Ten flanged valve sections, each 36 mm wide, have to be fed with oil from one pressure hose and one return hose on a harvester head. This part distributes the oil and carries the sections. Above its foot, each section's pressure mouth is at 78 mm and its return mouth at 44 mm, both 12 mm wide and sealed by O-rings on a flat face. Two M10 × 80 screws hold a section, at 15 and 105 mm, and pass through 64 mm of it. The hoses come from the front on M27 × 2 fittings that seal on a flat face. Four M10 screws hold the foot, at ±16 mm across and ±74 mm along from its centre. Oil arrives at 24 MPa and up to 200 l/min. 60 are built yearly.

Ten sections in one row would need 370 mm, so they go on both long faces: six behind, and four in front between the two hose ports. Six at a pitch of 37 mm take 222 mm, and the block is 230 mm long, 60 mm wide and 120 mm high.

It is ductile iron, faced on six sides; valves, hose fittings and plugs all seal on flat faces. It is then drilled and tapped.

Two 20 mm galleries run lengthwise, pressure at 78 mm and return at 44 mm, with 14 mm of iron between them. They are drilled from opposite ends, each closed by an M22 plug. The long drill needs a jig to stay straight. Cross holes of 12 mm lead from each section into both galleries.

The section screws' threads are 19 mm deep, and the screws use 16 mm. At 200 l/min the oil enters through an 18 mm hole at 13 m/s, which is fast; the pressure loss is to be tested.

CAD program (build123d, mm):

```python
"""Valve block."""

import math
from build123d import *

NEAR, FAR = -1, 1
SIDES = (NEAR, FAR)
X, Y, Z = Vector(1, 0, 0), Vector(0, 1, 0), Vector(0, 0, 1)
BASE = (Align.CENTER, Align.CENTER, Align.MIN)
TOP = (Align.CENTER, Align.CENTER, Align.MAX)


def bore(d, depth, at, way):
    """A hole into the part from the point at, against the face's normal way."""
    with Locations(Plane(at, z_dir=way)):
        Cylinder(d / 2, depth, align=TOP, mode=Mode.SUBTRACT)


def drilled(d, depth, at, way):
    """A blind hole that ends in the drill's point; depth is that of the full diameter."""
    bore(d, depth, at, way)
    with Locations(Plane(Vector(at) - Vector(way) * depth, z_dir=-Vector(way))):
        Cone(d / 2, 0, 0.3 * d, align=BASE, mode=Mode.SUBTRACT)


BLOCK_SIZE = (60, 230, 120)
STATION, LEVELS, VALVE_SCREWS = 37, dict(P=78, T=44), (15, 105)  # above the block's foot
FRONT_VALVES = {"upper knives": -1.5, "tilt": -0.5, "roller arms": 0.5, "collector": 1.5}
REAR_VALVES = {"near feed": -2.5, "shear": -1.5, "lower knives": -0.5, "saw swing": 0.5, "saw motor": 1.5, "far feed": 2.5}
FOOT_SCREWS, BLOCK_SCREWS = ([(s * x, side * y) for s in SIDES for side in SIDES] for x, y in ((18, 128), (16, 74)))
GALLERY, GALLERY_PLUG, VALVE_WAY = 20, 22, 12
INLET_Y = {"P": -96, "T": 96}
STATIONS = [(out, name, station * STATION) for out, valves in ((-X, FRONT_VALVES), (X, REAR_VALVES)) for name, station in valves.items()]


def block_holes():
    """Mouth, outward normal, drill and depth, and any thread with its pitch and depth."""
    half, width = BLOCK_SIZE[0] / 2, BLOCK_SIZE[1]
    found = [((*p, 0), -Z, 8.5, 25, (10, 1.5, 22)) for p in BLOCK_SCREWS]
    for port, y in INLET_Y.items():
        far_end = Y * -math.copysign(1, y)
        found.append(((0, far_end.Y * width / 2, LEVELS[port]), far_end, GALLERY, width - 14, (GALLERY_PLUG, 1.5, 14.5)))
        found.append(((-half, y, LEVELS[port]), -X, GALLERY - 2, half, (27, 2, 19)))
    for out, _, y in STATIONS:
        found += [((out.X * half, y, z), out, VALVE_WAY, half - 3, None) for z in LEVELS.values()]
        found += [((out.X * half, y, z), out, 8.5, 22, (10, 1.5, 19)) for z in VALVE_SCREWS]
    return found


with BuildPart() as block:
    Box(*BLOCK_SIZE, align=BASE)
    for at, out, d, depth, tapped in sorted(block_holes(), key=lambda way: -way[2]):
        drilled(d, depth, at, out)
        if tapped:
            bore(tapped[0], tapped[2] + 2 * tapped[1], at, out)

result = block.part
```
